A bench robot's frame needs a floor for its electrics; five are wanted a year. Measured from the frame's centre, x to the robot's left and y to the rear, the opening is 412 × 232 mm. Four ledges above the floor have 3.3 mm holes at (±85, ±107) and (±197, ±60). The two side ledges also have 6.6 mm holes at (±197, ±85): through these a key reaches down to the four M6 bolts that hold the robot to its bench before it hugs anybody. A 1.7 kg mains box hangs below on 3.5 mm screws at x = −109 and −174, y = −38 and 62, and its leads rise through an M12 gland at (−172, −3). An upright panel stands on M4 screws at (−90, 80) and (−20, 80). An M4 earth stud goes at (−85, −20), and a cable clip's M4 screw, driven from above, at (31, 70). The air is dry.

Everything here lies in one plane, so the part is a flat blank, laser-cut with all its holes. That spares the workshop marking out 21 of them. It is 410 × 230 mm, which leaves 1 mm to the frame on every side.

The box sets the thickness. Take a strip as wide as its screw pattern, 65 mm, across the 230 mm span with 17 N in the middle: 17 × 230 / 4 = 980 N mm. In 2 mm sheet that gives 980 / 43 = 23 MPa and a sag of about 1.4 mm, and the rest of the sheet helps. Aluminium 5052-H32 yields at several times that stress, and bare it makes a good earth contact.

The clip's hole is 5.4 mm, for a self-clinching M4 nut, so the clip can be fitted from above without a spanner below. The gland's hole is 12.2 mm, and the screw holes are plain clearance holes.

The floor lies right under all four key holes in the side ledges, and without holes of its own there it would block the key to the bench bolts. So it has four of 6.6 mm, at (±197, ±85), in line with the ledges' own. They leave 4.7 mm of sheet to the floor's edge.

The part in build123d (millimetres):

```python
"""Shelf."""

from build123d import *

FRAME_W = 420
FRAME_D = 240
ANGLE_WALL = 2
RIVET_EDGE, RIVET_HOLE = 11, 3.3  # for 3.2 blind rivets
CLINCH = {3: (4.2, 6.3, 1.5), 4: (5.4, 7.9, 2)}  # self-clinching nuts: hole, across, high
RAIL_X, RAIL_Y = FRAME_W / 2 - ANGLE_WALL, FRAME_D / 2 - ANGLE_WALL
SHELF_W, SHELF_D, SHELF_T, SHELF_RIVET_X, SHELF_RIVET_Y = 410, 230, 2, 85, 60
HOLD_Y, HOLD_HOLE = 85, 6.6  # the key for the bench bolts goes through here
BOX_AT = (-144, 22, 84)
BOX_SCREWS = [(x, y) for x in (35, -30) for y in (-60, 40)]
BOX_WIRE = (-28, -25)
SHELF_EARTH_AT = (-85, -20)
GLAND_HOLE = 12.2
PANEL_Y = 94
PANEL_FOOT = 24
PANEL_T = 2
PANEL_SCREWS = (-90, -20)
PENDANT_CLIP = (20, 70)
DOWN = (Align.CENTER, Align.CENTER, Align.MAX)
CLEAR = {2: 2.4, 2.5: 2.9, 3: 3.4, 4: 4.5, 5: 5.5}


def drill(d, places, depth=60):
    with Locations(*places):
        Cylinder(d / 2, depth, align=DOWN, mode=Mode.SUBTRACT)


def on_box(x, y):
    return BOX_AT[0] + x, BOX_AT[1] + y


SHELF_RIVETS = [(sx * x, sy * y) for x, y in ((SHELF_RIVET_X, RAIL_Y - RIVET_EDGE), (RAIL_X - RIVET_EDGE, SHELF_RIVET_Y)) for sx in (-1, 1) for sy in (-1, 1)]
HOLD_KEYS = [(sx * (RAIL_X - RIVET_EDGE), sy * HOLD_Y) for sx in (-1, 1) for sy in (-1, 1)]
PANEL_SCREW_Y = PANEL_Y + PANEL_T - PANEL_FOOT + 8


def pendant_clip_screw():
    return PENDANT_CLIP[0] + CLIP_HX, PENDANT_CLIP[1]


CLIP_HX = 11.0  # from the cable's axis to the screw

with BuildPart() as shelf:
    with BuildSketch():
        RectangleRounded(SHELF_W, SHELF_D, 4)
    extrude(amount=SHELF_T)
    for d, places in ((RIVET_HOLE, SHELF_RIVETS), (3.8, [on_box(*p) for p in BOX_SCREWS]), (CLEAR[4], [SHELF_EARTH_AT, *((x, PANEL_SCREW_Y) for x in PANEL_SCREWS)]), (GLAND_HOLE, [on_box(*BOX_WIRE)]),
                      (CLINCH[4][0], [pendant_clip_screw()]), (HOLD_HOLE, HOLD_KEYS)):
        drill(d, [(*p, SHELF_T) for p in places])

result = shelf.part
```
